The thumb of a prosthetic hand swings by hand between two places, 70° apart, and bends by motor. This part links the two motions. Measure along the swing axle from the face of the bracket's rear lug.

- Axle: 4 mm; front lug's face at 21 mm. A spring, 5.8 mm outside, pushes from there toward the rear lug. Sliding 3 mm against it frees the swing.
- Lock pin: 4 mm, fixed, parallel to the axle at 8.5 mm from it, standing out from 13.3 to 17.65 mm, the last 0.4 mm chamfered. It must also limit the swing. In its two places the thumb stands 35° to either side of straight away from this pin. On the pin's side the bracket leaves 12.4 mm of radius in front of 13.3 mm, and 5.2 mm behind.
- Thumb pivot: 3 mm pin across, at 12.8 mm, 15.3 mm from the axle. The thumb's frame leaves 8.5 mm between its cheeks.
- Worm wheel: 5 mm wide, on that pin, held still by a 2.5 mm pin 5.5 mm nearer the axle.
- A Hall switch at 3.2 mm, 5.5 mm from the axle on the lock pin's side, must tell the two places apart.

Worst case: 50 N sideways on the thumb's tip, 80 mm from the axle. Yearly: 120.

The side push is the hard case: 50 × 80 / 8.5 = 470 N on the lock pin. I mill the carrier from 420 stainless bar, bought hardened and tempered to about 28 HRC, since softer metal, annealed 420 included, would let the lock holes wear loose.

A barrel of 9.6 mm diameter, 18 mm long, runs on the axle and leaves exactly the 3 mm slide. At its front a flange sector of 12 mm radius has two 4.03 mm holes, 70° apart. Less its chamfer, the pin bears on full hole wall over 2.25 mm: 470 / (2.25 × 4) = 52 MPa.

Between the holes runs a track 1.5 mm deep. With the carrier slid forward, the pin still stands 1.15 mm in the track, and its ends stop the swing in line with the holes.

Two ears, 8.4 mm over all, hold the wheel in a 5.04 mm slot. Pivot and key pins press into both ears. A pocket 4.5 mm deep in the barrel's front end seats the spring. A small blind seat in the barrel takes a 3 mm magnet, which faces the switch in only one of the two places.

The part in build123d (millimetres):

```python
"""Thumb carrier. The origin lies on the swing axle in the middle of the barrel, 9 mm in front of the rear lug's face when locked; x runs toward the front lug, z toward the thumb pivot."""

import math
from collections import namedtuple
from build123d import *

PX = (1, 0, 0)
NX = (-1, 0, 0)
PY = (0, 1, 0)
NY = (0, -1, 0)
CUT = Mode.SUBTRACT
PRESS = 0.02
PITCH = {1.6: 0.35, 2: 0.4, 2.5: 0.45, 3: 0.5, 4: 0.7, 5: 0.8, 6: 1}  # ISO 261 coarse threads
Bore = namedtuple("Bore", "at along d depth kind blind sink pitch", defaults=("drill", False, 0, 0))  # kind: drill, flat, ream, bore or tap


def polar(r, angle):
    return r * math.cos(math.radians(angle)), r * math.sin(math.radians(angle))


SWING_TRAVEL = 70
KNUCKLE_PIN = 3
THUMB_PIVOT = (3.8, 15.3)
SWING_AXLE = (4, 30)
BARREL_R = 4.8
BARREL_L = 18
HALL_X = -5.8
SWING_POCKET = (6.2, 4.5)
FLANGE_R, FLANGE_T, FLANGE_TRACK, FLANGE_EDGE = 12, 4.5, 1.5, 0.8  # the carrier's flange has two holes for the lock pin, and between them a track whose ends stop the swing
FLANGE_X = BARREL_L / 2 - FLANGE_T
DOG = (4, 10)
DOG_R = 8.5
CARRIER_W = 8.4
CARRIER_EAR = BARREL_L / 2 - THUMB_PIVOT[0]
WHEEL_FLOOR = 6.7
WHEEL_KEY = 2.5
WHEEL_KEY_R = 5.5
WHEEL_W = 5
LOCK_ANGLES = (-90 - SWING_TRAVEL / 2, -90 + SWING_TRAVEL / 2)  # opposed, lateral
WHEEL_KEY_AT = (THUMB_PIVOT[0], THUMB_PIVOT[1] - WHEEL_KEY_R)
CARRIER_HOLES = [Bore((-BARREL_L / 2, 0, 0), PX, SWING_AXLE[0] + 0.03, BARREL_L, "ream"), *[Bore((FLANGE_X, *polar(DOG_R, a)), PX, DOG[0] + 0.03, FLANGE_T, "ream") for a in LOCK_ANGLES],
                 *[Bore((x, CARRIER_W / 2, z), NY, d - PRESS, CARRIER_W, "ream") for (x, z), d in ((THUMB_PIVOT, KNUCKLE_PIN), (WHEEL_KEY_AT, WHEEL_KEY))]]
SPRING_POCKET = Bore((BARREL_L / 2, 0, 0), NX, *SWING_POCKET, "flat", True)
MAGNET_SEAT = Bore((HALL_X, *polar(BARREL_R, LOCK_ANGLES[0])), (0, *polar(-1, LOCK_ANGLES[0])), 3.05, 1.3, "drill", True)


def facing(at, z_dir, x_dir=None):
    return Plane(origin=Vector(*at), x_dir=x_dir, z_dir=Vector(*z_dir)).location


def belt(*discs):
    """The face inside a belt that runs anticlockwise round discs (x, y, radius); a negative radius is a hollow, none a sharp corner."""
    discs = [(Vector(d[0], d[1]), d[2] if len(d) > 2 else 0) for d in discs]
    runs = []
    for (a, ra), (b, rb) in zip(discs, discs[1:] + discs[:1]):
        out = (b - a).normalized().rotate(Axis.Z, -math.degrees(math.acos((ra - rb) / (b - a).length)))
        runs.append((a + out * ra, b + out * rb))
    rim = []
    for (p, q), (r, _) in zip(runs, runs[1:] + runs[:1]):
        rim.append(Edge.make_line(p, q))
        if (r - q).length > 1e-6:
            rim.append(Edge.make_tangent_arc(q, q - p, r))
    return Face(Wire(rim))


def outline(*corners):
    """The face inside corners (x, y) or (x, y, fillet radius)."""
    face = Face(Wire.make_polygon([c[:2] for c in corners]))
    for x, y, radius in (c for c in corners if len(c) > 2):
        face = face.fillet_2d(radius, [face.vertices().sort_by_distance((x, y, 0))[0]])
    return face


def across(face, y0, y1, mode=Mode.ADD):
    """Extrudes a side outline (x, z) from y0 to y1."""
    extrude(Plane.XZ.offset(-y0) * face, y1 - y0, dir=PY, mode=mode)


def lengthwise(face, x0, x1, mode=Mode.ADD):
    """Extrudes an end outline (y, z) from x0 to x1."""
    extrude(Plane.YZ.offset(x0) * face, x1 - x0, dir=PX, mode=mode)


def block(x0, x1, y0, y1, z0, z1, mode=Mode.ADD, at=Location()):
    add(at * Solid.make_box(x1 - x0, y1 - y0, z1 - z0, Plane((x0, y0, z0))), mode=mode)


def rod(at, along, d, length, mode=Mode.ADD):
    add(facing(at, along) * Solid.make_cylinder(d / 2, length), mode=mode)


def holes(bores, at=Location()):
    """Cuts holes; a blind thread is drilled three pitches deeper, and a blind drilled hole ends in the drill's point."""
    tools = []
    for b in bores:
        r, end = b.d / 2, b.depth + 0.05 * (not b.blind)
        side = [(b.sink / 2, -0.05), (b.sink / 2, 0), (r, b.sink / 2 - r), (r, end)] if b.sink else [(r, -0.05), (r, end)]
        if b.blind and b.kind == "tap":
            r, end = r - PITCH[b.d] / 2, end + 3 * PITCH[b.d]
            side += [(r, b.depth), (r, end)]
        point = r / math.tan(math.radians(59)) * (b.blind and b.kind in ("drill", "tap"))
        tools.append(at * facing(b.at, b.along) * Solid.revolve(Plane.XZ * outline((0, -0.05), *side, (0, end + point)), 360, Axis.Z))
    add(tools, mode=CUT)


half, top, lobes = BARREL_L / 2, BARREL_R + 0.1, [(*polar(DOG_R, a), FLANGE_R - DOG_R) for a in LOCK_ANGLES]
(in0, in1), (out0, out1) = ([(*polar(r, a), DOG[0] / 2 + 0.05) for a in LOCK_ANGLES] for r in (DOG_R, 2 * DOG_R))
with BuildPart() as carrier:
    with BuildSketch(Plane.YZ.offset(FLANGE_X)):
        SlotArc(Edge.make_circle(DOG_R, start_angle=LOCK_ANGLES[0], end_angle=LOCK_ANGLES[1]), 2 * (FLANGE_R - DOG_R))
        add(belt((0, 0, BARREL_R - 0.1), *lobes))
    extrude(amount=FLANGE_T)
    revolve(outline((FLANGE_X, 0), (half, 0), (half, FLANGE_R - FLANGE_EDGE), (half - FLANGE_EDGE - 1, FLANGE_R + 1), (FLANGE_X + FLANGE_TRACK, FLANGE_R + 1),
                    (FLANGE_X + FLANGE_TRACK, DOG_R + 1), (FLANGE_X, DOG_R + 1)), Axis.X, mode=Mode.INTERSECT)
    rod((-half, 0, 0), PX, 2 * BARREL_R, BARREL_L)
    across(belt((half, 0), (*THUMB_PIVOT, CARRIER_EAR), (THUMB_PIVOT[0] - CARRIER_EAR - 2.2, top + 2.2, -2.2), (-half, top), (-half, 0)), -CARRIER_W / 2, CARRIER_W / 2)
    block(-half, half, -WHEEL_W / 2 - 0.02, WHEEL_W / 2 + 0.02, WHEEL_FLOOR, 30, CUT)
    lengthwise(belt(in0, out0, out1, in1, (0, 0, in0[2] - DOG_R + 0.05)), FLANGE_X, FLANGE_X + FLANGE_TRACK, CUT)
    holes([*CARRIER_HOLES, MAGNET_SEAT])
    holes([SPRING_POCKET])

result = carrier.part
```
